- 8,000 a year, two in each small bench holder for watch movements.
- The sleeve guides a sliding jaw on a hardened pin, 2.494 to 2.500 mm across. The pins are 16 mm apart, and each of the two jaws may add 0.01 mm of pitch error.
- It is held in a reamed 5.00 mm hole through the jaw, which is 3 mm thick. Datum: the jaw's inner face.
- In front of that face, 7 mm across is free.
- The sleeves' front ends are the closing stop against the facing jaw. The stop must come at a gap between 4.9 and 5.7 mm, with up to 60 N on each sleeve.
- At the widest gap in use, 21 mm, the pin's full diameter ends 0.4 mm behind the datum.
- A 15 N grip acts 6.5 mm above the pins. Play may let the jaw lean 0.5° at most.
- Dry bench, a trace of grease.

Lean is play divided by bearing length, so the sleeve should reach as far forward as the closing stop allows. It stands out 5 mm, which stops the jaws at a 5 mm gap. With the pin's end inside it at the widest gap in use, 5.3 mm still bears. At 0.046 mm of play, the tolerance limit, that is 0.497°, just inside the 0.5° allowed. But a pin of this length may come 0.5 mm short; then only 4.8 mm bears and the jaw leans 0.55°, which is too much. So the sleeve must stand out 5.6 mm, not 5 mm as drawn. On the shortest pin 5.4 mm then bears, which gives 0.49°, and the jaws stop at a 5.6 mm gap, still below 5.7 mm.

I turn it from brass bar in one chucking, so that foot and bore run true, and nickel plate it with the fits masked. The foot is 5.02 mm across and 3 mm long, pressed in with retaining compound. Its 1.25 mm wall keeps the bore from closing by more than about 0.01 mm. The bore is 2.53 mm, so 0.02 mm of play is left under the foot to cover the pitch errors.

The front part is 4 mm across. That leaves a ledge 0.5 mm wide to press on. Both mouths are chamfered 0.1 mm, so that the pin enters easily.

The part in FreeCAD (millimetres):

```python
"""Guide sleeve. The foot begins at z = 0."""

import FreeCAD as App
import Part
from FreeCAD import Vector

JAW_T = 3
MOUTH = 0.1  # chamfer at both ends of the bore
BORE_D = 2.53
SLEEVE_D, SLEEVE_L, SLEEVE_CHAMFER = 4, 5, 0.15
FOOT_D, FOOT_PRESS = 5, 0.02  # the sleeve's foot is thick, so that pressing closes its bore by only 0.01

sleeve = Part.makeCylinder(SLEEVE_D / 2, SLEEVE_L, Vector(0, 0, -SLEEVE_L))
foot = Part.makeCylinder((FOOT_D + FOOT_PRESS) / 2, JAW_T)
sleeve = sleeve.fuse(foot)

end_edges = [
    e
    for e in sleeve.Edges
    if isinstance(e.Curve, Part.Circle)
    and (abs(e.Curve.Center.z + SLEEVE_L) < 1e-6 or abs(e.Curve.Center.z - JAW_T) < 1e-6)
]
sleeve = sleeve.makeChamfer(SLEEVE_CHAMFER, end_edges)

bore = Part.makeCylinder(BORE_D / 2, SLEEVE_L + JAW_T + 2, Vector(0, 0, -SLEEVE_L - 1))
sleeve = sleeve.cut(bore)

bore_edges = [
    e
    for e in sleeve.Edges
    if isinstance(e.Curve, Part.Circle) and abs(e.Curve.Radius - BORE_D / 2) < 1e-6
]
sleeve = sleeve.makeChamfer(MOUTH, bore_edges)

result = sleeve
Part.show(result)
```
